- Drives the last axis of a robot's wrist from a small gearbox.
- Distances are from the gearbox's face.
- Shaft: Ø14, from a collar ending at 16 mm to 40 mm, with a 5 x 5 x 20 key.
- Mating gear: 60 teeth, module 1.5, 20°, teeth from 21 to 33 mm. Centres 63 mm apart; ratio 2.5:1.
- A second gear of Ø93 turns on the mating gear's axis from 36 mm on and must not be touched.
- Room ahead ends at 88 mm.
- Torque 10 N·m, 30 N·m at peak, both ways.
- No force may be hammered through the gearbox's bearings when it is fitted.
- Runs in grease. 100 a year.

The ratio fixes 24 teeth, Ø39 over the tips. At 30 N·m the teeth carry 30 / 0.018 = 1,670 N, or about 275 MPa at the root on a 12 mm face. Case-hardened 16MnCr5 takes that; soft steel would wear.

The teeth run from 20 to 34 mm, 1 mm past the mating gear at each end, and stop 2 mm before the second gear. Beyond that gear's edge only 63 - 46.5 = 16.5 mm of radius is free, so the hub is Ø26 and keeps 3.5 mm clear.

The bore slides on the keyed shaft, up to its collar. An M4 set screw in the front hub, at right angles to the key, holds it there, so nothing is pressed.

It is turned, hobbed, broached and tapped, then hardened on the teeth only, and the bore is ground. Since the flanks are not ground, the teeth are cut 0.08 mm thin for distortion.

The part in CadQuery (millimetres):

```python
"""Tool pinion. The gearbox's face is at z = 110, and its shaft points to +z. This is the short pinion."""

import math
import cadquery as cq

WRIST_MODULE = 1.5
WRIST_PINION_TEETH = 24
WHEEL_FACE = 12
SPUR_PLAY = 0.08  # off each gear's teeth; twice this takes up the quench's distortion, since the flanks are not ground
PINION_Z = 126
WHEEL_Z = 131
HUB = 26
LEAD = 0.5

# The gearbox's shaft and its DIN 6885 key
SHAFT = 14
KEY_WIDTH, KEY_HEIGHT, KEY_DEPTH = 5, 5, 3


def polar(r, angle):
    return r * math.cos(math.radians(angle)), r * math.sin(math.radians(angle))


def spur(module, teeth, z, play):
    """Involute teeth of 20 degrees, each thinned by the play; a tooth points along +x."""
    pitch, pressure = module * teeth / 2, math.radians(20)
    base, tip, root = pitch * math.cos(pressure), pitch + module, pitch - 1.25 * module
    half = (math.pi / 2 - play / module) / teeth
    foot = math.degrees(0.12 * module / root)  # the hob widens a tooth under its base circle

    def flank(r, middle, side):
        roll = math.acos(min(1, base / r))
        return polar(r, middle + side * math.degrees(half + math.tan(pressure) - pressure - math.tan(roll) + roll))

    low, high = (2 * base + pitch) / 3, (pitch + tip) / 2
    outline = cq.Workplane("XY", origin=(0, 0, z)).moveTo(*flank(base, 0, -1))
    for k in range(teeth):
        a, after = 360 * k / teeth, 360 * (k + 1) / teeth
        outline = (
            outline
            .threePointArc(flank(low, a, -1), flank(pitch, a, -1))
            .threePointArc(flank(high, a, -1), flank(tip, a, -1))
            .lineTo(*flank(tip, a, 1))
            .threePointArc(flank(high, a, 1), flank(pitch, a, 1))
            .threePointArc(flank(low, a, 1), flank(base, a, 1))
            .lineTo(*flank(root, a + foot, 1))
            .lineTo(*flank(root, after - foot, -1))
        )
        if k < teeth - 1:
            outline = outline.lineTo(*flank(base, after, -1))
    return outline.close()


# The teeth from, to, and the set screw
z0 = WHEEL_Z - 1
z1 = z0 + WHEEL_FACE + 2
screw = z0 + WHEEL_FACE + 6
end = screw + 5
bore, hub, tip = SHAFT / 2, HUB / 2, WRIST_MODULE * (WRIST_PINION_TEETH + 2) / 2

# The half section; square outer corners get a lead-in chamfer
blank = (
    cq.Workplane("XZ")
    .polyline([
        (bore, PINION_Z + LEAD), (bore + LEAD, PINION_Z),
        (hub - LEAD, PINION_Z), (hub, PINION_Z + LEAD),
        (hub, z0),
        (tip - LEAD, z0), (tip, z0 + LEAD),
        (tip, z1 - LEAD), (tip - LEAD, z1),
        (hub, z1),
        (hub, end - LEAD), (hub - LEAD, end),
        (bore + LEAD, end), (bore, end - LEAD),
    ])
    .close()
    .revolve(360, (0, 0, 0), (0, 1, 0))
)

toothed = spur(WRIST_MODULE, WRIST_PINION_TEETH, PINION_Z, SPUR_PLAY).extrude(end - PINION_Z)

keyway_top = bore + KEY_HEIGHT - KEY_DEPTH + 0.2
keyway = (
    cq.Workplane("XY", origin=(0, 0, PINION_Z))
    .center(keyway_top / 2, 0)
    .rect(keyway_top, KEY_WIDTH)
    .extrude(end - PINION_Z)
)

# The set screw's hole, towards +y
screw_hole = cq.Workplane("XZ", origin=(0, 0, screw)).circle(4 / 2).extrude(-13)

result = blank.intersect(toothed).cut(keyway).cut(screw_hole)
```
